Joins one motor of a search quadcopter to its two arm tubes. 50 a year.

Datum: centre of the motor's seat; x to the aircraft's left, y to the rear, z up.

- Motor: 27.5 mm in diameter, M3 threads at (±9.5, 0) and (0, ±8). Its shaft, with a clip 7 mm in diameter, reaches 2.1 mm below the seat.
- Three 1.8 mm leads leave the motor downward at (−7.1, −7.1) and must enter tube A's bore.
- Both tubes are phenolic, 10 mm outside, 8 mm inside.
- Tube A: end centre at (10.3, −30.2, −6.0), running along (0.615, −0.787, −0.052). Until it is pinned and bonded, it can be pushed back 20 mm into the hull.
- Tube B: end centre at (24.8, −5.7, −5.7), running along (0.827, −0.558, −0.068).
- Load: 8.7 N upward and 0.12 N m about z.
- The tubes must not slide or turn in air at 100 °C, even if one means of holding them fails.

Two skewed bores, a flat seat and a hidden lead passage in one small piece suit powder printing in PA12. At 50 a year a mould would not pay.

Each tube sits in a 20 mm socket, drilled to 10.2 mm after printing, which leaves 4.9 mm of wall. The bond is 19 mm long on tube A and 24 mm on tube B. Each bore ends in a shoulder with a 9.2 mm throat, so the tube has a stop and the leads can pass. The sockets splay by 18°, so the mount goes onto tube B while tube A is pushed back into the hull; tube A is then drawn out to its shoulder. A port and a groove spread injected epoxy, rated to 230 °C (3M DP760), round the tube.

A 2 mm pin crosses each socket 7 mm from the tube's end and holds if the epoxy softens; the epoxy holds if a pin fails.

The motor plate is 25 mm wide and 3 mm thick. Its screw holes are 4.3 mm, for steel sleeves that carry the preload; bare PA12 would creep and let the screws loosen. Tapered horns carry the load from the sockets to the plate, cut away for screw heads and leads.

CAD program (build123d, mm):

```python
"""Rear right mount."""

import math
from build123d import *

MOTOR_XY = 194.5  # a square pattern
SEAT_Z = 67
SOCKET_D, MOUTH_R = 20, 4.3
SOCKET_PRINTED = 10.1
PIN_PRINTED = 1.95
SOCKET_NEAR, SOCKET_FAR = 173, 191
LOW_Z, HIGH_Z = 61.6, 66.8
SIDE_PLAN, SIDE_RISE = 52, -3
END_PLAN, NOSE_RISE, TAIL_RISE = 34, 2.4, -3.9
MOUNT_SOCKET = {"side": 30, "end": 28}
TUBE_START = {"side": 11, "end": 4}
GLUE_PORT_D, GLUE_GROOVE_D, GLUE_GROOVE_W, GLUE_DEPTH = 1.6, 11, 2, 8  # epoxy is injected once an arm stands complete
PIN_EDGE = 7
PLATE_T, PLATE_TIP, PLATE_W, PLATE_ROOT = 3, 14, 25, 25
HORN_SAG, SCREW_ROOM, MOUNT_THROAT = 1.5, 7.4, 9.2
LOW_HORN = [(-8, 13, -6.4, 6.2, 5.4), (3, 12.6, -5, 4.6, 3.2), (10.5, 12, -3.4, 3.1, 1.9), (13.8, 11.6, -1.9, 1.6, 1)]
HIGH_HORN = [(-9, 13, -3.2, 5.4, 5), (-2, 12.6, -3.3, 3.8, 3.2), (4, 12, -2.5, 2.3, 1.8), (8, 11.5, -1.6, 1.2, 0.8)]
MOTOR_CROSS = (19, 16)  # four M3 on the standard 16 x 19 cross of a 2212 outrunner
CLIP_HOLE, LEAD_SLOT_W, LEAD_SLOT_L = 9, 4.6, 3
SLEEVE_D = 4.2  # steel sleeves take the motor screws' preload off the plate
GLUE_PLAY = 0.1
MOTOR_D = 27.5
LEAD_HOLE_R = 10
MOTOR_SCREW_XY = [(MOTOR_CROSS[0] / 2, 0), (0, MOTOR_CROSS[1] / 2), (-MOTOR_CROSS[0] / 2, 0), (0, -MOTOR_CROSS[1] / 2)]
UP = (Align.CENTER, Align.CENTER, Align.MIN)


def tube_axis(kind, sy, sx=1):
    """Plane at the outer end of a mount's socket; its z runs along the tube, away from the motor, its x is level. "side" is tube A, "end" is tube B."""
    if kind == "side":
        x, y, z, plan, rise = SOCKET_FAR, SOCKET_NEAR, LOW_Z, SIDE_PLAN, SIDE_RISE
    else:
        x, y, plan = SOCKET_NEAR, SOCKET_FAR, END_PLAN
        z, rise = (HIGH_Z, NOSE_RISE) if sy < 0 else (LOW_Z, TAIL_RISE)
    plan, rise = math.radians(plan), math.radians(rise)
    way = Vector(-sx * math.cos(plan) * math.cos(rise), -sy * math.sin(plan) * math.cos(rise), math.sin(rise))
    return Plane((sx * x, sy * y, z), x_dir=Vector(0, 0, 1).cross(way), z_dir=way)


def station(axis, s):
    return axis.origin + axis.z_dir * s


def diagonal(sx, sy):
    """The directions u and v of a mount; v points to its side socket."""
    return Vector(sx, sy, 0).normalized(), Vector(sx, -sy, 0).normalized()


def motor_turn(sx, sy):
    """Each motor is turned so that its leads leave toward the side socket."""
    return Rot(0, 0, math.degrees(math.atan2(-sy, sx)) - 45)


def rod(axis, d, start, end):
    return Solid.make_cylinder(d / 2, end - start, axis.offset(start))


def drilled(axis, d, depth):
    """A drill's hole along the plane's z, with its 118 degree point."""
    return rod(axis, d, 0, depth) + Solid.make_cone(d / 2, 0, d / 2 / math.tan(math.radians(59)), axis.offset(depth))


def socket(axis, start, end, mouth):
    """A socket between two stations, with its mouth rounded."""
    with BuildPart() as sleeve:
        with BuildSketch(axis.offset(start)):
            Circle(SOCKET_D / 2)
        extrude(amount=end - start)
        fillet(sleeve.edges().filter_by(GeomType.CIRCLE).sort_by_distance(station(axis, mouth))[0], MOUTH_R)
    return sleeve.part


def socket_hole(axis, mouth, bottom):
    """The mouth of a tube's bore, facing inward, and its depth."""
    return Plane(station(axis, mouth), x_dir=axis.x_dir, z_dir=axis.z_dir * (bottom - mouth)), abs(bottom - mouth)


def socket_bore(inward, depth):
    """A tube's bore, with a lead-in, and with a port and a groove that spread the epoxy round the tube."""
    groove = station(inward, GLUE_DEPTH)
    with BuildPart() as bore:
        add(drilled(inward, SOCKET_PRINTED, depth))
        add(Solid.make_cone(SOCKET_PRINTED / 2 + 0.4, SOCKET_PRINTED / 2, 0.4, inward))
        add(rod(inward, GLUE_GROOVE_D, GLUE_DEPTH - GLUE_GROOVE_W / 2, GLUE_DEPTH + GLUE_GROOVE_W / 2))
        add(rod(Plane(groove, z_dir=(0, 0, 1)), GLUE_PORT_D, 0, SOCKET_D / 2 + 1))
    return bore.part


def mount_axes(sx, sy):
    return {kind: Plane(Pos(-sx * MOTOR_XY, -sy * MOTOR_XY, -SEAT_Z) * tube_axis(kind, sy, sx).location) for kind in MOUNT_SOCKET}


def mount_holes(sx, sy):
    return [socket_hole(axis, MOUNT_SOCKET[kind], TUBE_START[kind]) for kind, axis in mount_axes(sx, sy).items()]


def pin_hole(axis, s):
    """The mouth of a cross pin's hole, on top of its socket, facing down."""
    return Plane(station(axis, s) + axis.y_dir * SOCKET_D / 2, x_dir=axis.x_dir, z_dir=-axis.y_dir)


def mount_pins(sx, sy):
    return [pin_hole(axis, TUBE_START[kind] + PIN_EDGE) for kind, axis in mount_axes(sx, sy).items()]


sx = -1
sy = 1

(u, v), up = diagonal(1, sy), Vector(0, 0, 1)
axes = mount_axes(1, sy)
top, screws = Plane((0, 0, 0), x_dir=u, z_dir=up), [(motor_turn(sx, sy) * Pos(x, y)).position for x, y in MOTOR_SCREW_XY]
with BuildPart() as mount:
    for axis, flank in zip(axes.values(), (1, -1)):
        high = axis.origin.Z > -PLATE_T
        with BuildPart() as horn:
            with BuildSketch(Plane(station(axis, 1) - up * HORN_SAG, x_dir=axis.y_dir, z_dir=axis.z_dir)):
                Circle(SOCKET_D / 2 - HORN_SAG - 0.1)
            for along, across, z, half_height, half_width in HIGH_HORN if high else LOW_HORN:
                with BuildSketch(Plane(u * along + v * flank * across + up * z, x_dir=up, z_dir=-u)):
                    Ellipse(half_height, half_width)
            loft()
            if not high:  # a low bore runs out in a scoop toward the screws, with a channel for the leads
                add(rod(Plane(station(axis, 0.5), z_dir=u - v * flank * 0.8), MOUNT_THROAT + 0.6, -4, SOCKET_D), mode=Mode.SUBTRACT)
                add(rod(axis, LEAD_SLOT_W + 1.6, -20, 2), mode=Mode.SUBTRACT)
    with BuildSketch(top) as plate:
        with Locations((PLATE_TIP, 0)):
            Rectangle(PLATE_TIP + PLATE_ROOT, PLATE_W, align=(Align.MAX, Align.CENTER))
        fillet(plate.vertices().group_by(Axis.X)[-1], 0.6)
    extrude(amount=-PLATE_T)
    if high:  # a high bore runs out forward
        add(rod(Plane(station(axis, 0.5), z_dir=(0.1, -1, 0)), MOUNT_THROAT + 0.4, -4, SOCKET_D), mode=Mode.SUBTRACT)
    # room for the motor above the plate, and for its screws below
    Cylinder(MOTOR_D / 2 + 0.5, SOCKET_D, align=UP, mode=Mode.SUBTRACT)
    with BuildSketch(Plane.XY.offset(-PLATE_T)):
        with Locations(*screws):
            Circle(SCREW_ROOM / 2)
    extrude(amount=-SOCKET_D, mode=Mode.SUBTRACT)
    for kind, axis in axes.items():
        add(socket(axis, 0, MOUNT_SOCKET[kind], MOUNT_SOCKET[kind]))
    for (kind, axis), hole in zip(axes.items(), mount_holes(1, sy)):
        add([socket_bore(*hole), rod(axis, MOUNT_THROAT, -1.5, TUBE_START[kind] + 1)], mode=Mode.SUBTRACT)
    add([rod(hole, PIN_PRINTED, -1, SOCKET_D + 0.5) for hole in mount_pins(1, sy)], mode=Mode.SUBTRACT)
    # holes for the screws' sleeves, the shaft's clip and the leads
    with BuildSketch():
        with Locations(*screws):
            Circle((SLEEVE_D + GLUE_PLAY) / 2)
        Circle(CLIP_HOLE / 2)
        SlotCenterPoint(v * (LEAD_HOLE_R + 0.3) - u * LEAD_SLOT_L / 2, v * LEAD_HOLE_R, LEAD_SLOT_W)
    extrude(amount=-PLATE_T - 1.5, mode=Mode.SUBTRACT)
    if sx < 0:
        mirror(about=Plane.YZ, mode=Mode.REPLACE)

result = mount.part
```
